- Coloured window over two white LEDs at the nose of a small drone; shows the pilot which end is the front.
- Datum: body centreline x = 0, shell joint z = 0, nose toward -y.
- Body surface to continue: front at y = -74.3, 47 mm wide there and widening evenly to 53.2 mm at y = -34, corners of radius 10, sides leaning 4°, flat top at z = 12.5 with its edge rounded to 0.8 mm, shell 1.1 mm thick.
- Opening in the shell: all that lies ahead of y = -60.8 and above z = 7.5 out to x = ±13.2, sloping down to z = 3.6 at x = ±15.2 and beyond.
- Light board: 29 x 6.4 mm, upper face at z = 6.7, with 1.4 x 5 mm screws from below at (±11.5, -64.1). Shell collars there have 3.7 mm holes, and brackets support the window at z = 11.4.
- Knocks in hard landings; sunlight.
- 100,000 a year.

The window forms the upper front edge of the body and must take knocks, so it is tinted polycarbonate, which is tough as well as clear. Plain polycarbonate yellows and turns brittle in sunlight, so the grade must be UV-stabilised. It is moulded in one piece that wraps over the top and round both front corners, and its ears reach down beside the nose to show the light from the sides.

The outside stands 0.2 mm proud of the shell. A small mismatch between two mouldings then reads as a deliberate step. The wall is 1.3 mm on top, with a gap of 0.15 mm behind the lens and under its lower edges, and of 0.2 mm beside its ears.

Two studs of 3.5 mm reach down into the shell's collars and end at z = 6.9, 0.2 mm short of the collars' ends. The light board's own screws bite into 1.2 mm pilots in the studs and draw the lens down on its brackets. For that the board must bear on the collars alone: on studs level with the collars it would land on both at once, and a stud moulded 0.1 mm too long would leave the lens 0.1 mm loose. The screws still reach 4 mm into the shorter studs. The window's lower edges end at z = 7.65 and z = 3.75, because without their gap of 0.15 mm they could rest on the edges of the opening and hold the lens off its brackets. Two screws thus hold both pieces. The board hides their heads from above, but they can be seen from the side through the ears, and their points through the tinted top. The studs point straight down, so the mould needs no slide.

The model, in CadQuery:

```python
"""Nose lens."""

from math import radians, tan
import cadquery as cq

FINE = 0.6  # draft of posts, ribs and cored holes
CORNER = 0.5
NOSE = -74.3
TAIL = 58.2
TOP = 12.5
FLANK = [(23.5, NOSE), (26.6, -34), (28.8, 33), (28.8, TAIL)]
NOSE_R, TAIL_R, FLANK_R = 10, 12, 40
BODY_DRAFT = 4
TOP_EDGE = 0.8
WALL = 1.1
ROOF = 1.1
LENS_PILOT = 1.2
LENS_BACK, LENS_SILL, LENS_EAR, LENS_STEP, LENS_PROUD, LENS_GAP = -60.8, 7.5, 3.6, (13.2, 15.2), 0.2, 0.15
LIGHT_X = 11.5
NOSE_LIGHT = -64.1
LIGHT_Z = 6.7
LENS_STUD = 3.5
STUD_GAP = 0.2  # the studs end so far above the light board, which bears on the shell's collars alone


def both(points):
    """The points, and their mirror images on the -x side."""
    return [*points, *((-x, y) for x, y in reversed(points))]


def slope(angle):
    return tan(radians(angle))


def posts(places, d, start, end):
    """Round posts or cored holes along z, d across at start and drafted toward end."""
    height = abs(end - start)
    cone = cq.Solid.makeCone(
        d / 2,
        d / 2 - height * slope(FINE),
        height,
        cq.Vector(0, 0, 0),
        cq.Vector(0, 0, 1 if end > start else -1),
    )
    return (
        cq.Workplane("XY", origin=(0, 0, start))
        .pushPoints(places)
        .eachpoint(lambda loc: cone.moved(loc), True)
    )


def body_plan(inset):
    outline = cq.Workplane("XY").polyline(both(FLANK)).close().offset2D(-inset, "intersection")
    return (
        cq.Sketch()
        .face(outline.val())
        .vertices("<Y")
        .fillet(NOSE_R - inset)
        .reset()
        .vertices(cq.selectors.BoxSelector((-40, -40, -1), (40, 40, 1)))
        .fillet(FLANK_R - inset)
        .reset()
        .vertices(">Y")
        .fillet(TAIL_R - inset)
        .reset()
    )


def dome(inset, top):
    """The upper body as a solid block; an inset gives the room inside, or, if negative, a lens that stands proud."""
    return (
        cq.Workplane("XY")
        .placeSketch(body_plan(inset))
        .extrude(top, taper=BODY_DRAFT)
        .faces(">Z")
        .edges()
        .fillet(max(TOP_EDGE - inset, CORNER))
    )


def nose_window(gap=0, reach=30):
    """The part of the nose that the blue lens takes; a gap keeps it off the edges of the opening."""
    inner, outer = LENS_STEP
    front = both([(inner + gap, LENS_SILL + gap), (outer + gap, LENS_EAR + gap), (reach, LENS_EAR + gap), (reach, TOP + 2)])
    back = cq.Plane((0, LENS_BACK - gap, TOP + 2), (1, 0, 0), (0, -1, slope(2)))
    return (
        cq.Workplane("XZ", origin=(0, LENS_BACK, 0))
        .polyline(front)
        .close()
        .extrude(reach)
        .edges("|Y")
        .filter(lambda e: abs(e.Center().x) < 20)
        .fillet(1.5)
        .intersect(cq.Workplane(back).rect(4 * reach, 4 * reach).extrude(2 * reach))
    )


def light_screws(y):
    return both([(LIGHT_X, y)])


def lens_studs(y):
    """Studs under a lens; the screws of the light board draw them down."""
    end = LIGHT_Z + STUD_GAP
    studs = posts(light_screws(y), LENS_STUD, TOP - ROOF, end)
    pilots = posts(light_screws(y), LENS_PILOT, end, TOP - ROOF)
    return studs, pilots


studs, pilots = lens_studs(NOSE_LIGHT)
lens = (
    dome(-LENS_PROUD, TOP + LENS_PROUD)
    .cut(dome(WALL, TOP - ROOF))
    .intersect(nose_window(LENS_GAP))
    .union(studs)
    .cut(pilots)
)

result = lens
```
